- Carries one side of a removable sheet deck between the two upright chassis arms of a floor grinder.
- Datum: the arm's inner face, the deck's front edge and the deck's underside. The arm is 12 mm steel.
- The deck is 3 mm sheet, 231 mm from front to back. Its side edge lies 6 mm from the arm. A notch for the motor starts 146 mm from the arm and runs 88 mm back from the front edge.
- Three M6 deck screws stand 36, 81 and 126 mm from the arm, all 23 mm behind the front edge.
- The cabinet starts 232 mm behind the front edge. A tilting bracket on the head comes up to 12 mm below the deck's front edge, and from there slopes down 25 degrees toward the rear.
- Load: the deck, and 1000 N at any screw from a person who steps on its chequered top to reach the seat behind it.
- Wet slurry, vibration.
- One for each side, 300 a year.

The deck needs threads along its front and a rest along its side, so the ledge is an L cut from 10 mm mild steel plate and welded to the arm. A bar 38 mm wide reaches in past the last screw and stops 4 mm short of the notch. A strip at least 35 mm wide runs back along the arm. It supports the deck's edge and gives a 222 mm edge to weld.

The three M6 threads are cut straight through the plate, which gives 10 mm of thread and needs no nuts. The bar is weakest where it leaves the strip: 1000 N at the inner screw, 66 mm away, makes 66 N m / 633 mm³ = 104 MPa, and mild steel yields at 235 MPa. In 6 mm plate it would be 66 N m / 228 mm³ = 289 MPa, and the bar would bend for good under a foot.

The plate is flat and its threads go right through, so the same piece turned over serves the other arm. It starts 4 mm behind the deck's front edge, where its 10 mm leave 4 mm above the sloping bracket.

The model, in build123d:

```python
"""Deck ledge. Welded inside the right arm, or turned over for the left.
The arm's inner face is x = OUTER, the deck's front edge y = 62, and the deck's underside z = LEDGE_T."""

from build123d import *

INNER = 278
SIDE_T = 8
OUTER = INNER + SIDE_T
FRONT_Y = 296
DECK_NOTCH = (140, 150)
DECK_SCREWS = (160, 205, 250)
DECK_SCREW_Y = 85
LEDGE_T = 10  # a foot on the inner screw would bend 6 for good

with BuildPart() as ledge:
    with BuildSketch():
        Polygon((DECK_NOTCH[0] + 4, DECK_SCREW_Y - 19), (OUTER, DECK_SCREW_Y - 19), (OUTER, FRONT_Y - 8), (OUTER - 35, FRONT_Y - 8), (OUTER - 60, DECK_SCREW_Y + 19), (DECK_NOTCH[0] + 4, DECK_SCREW_Y + 19), align=None)
        with Locations(*[(x, DECK_SCREW_Y) for x in DECK_SCREWS]):
            Circle(6 / 2, mode=Mode.SUBTRACT)
    extrude(amount=LEDGE_T)

result = ledge.part
```
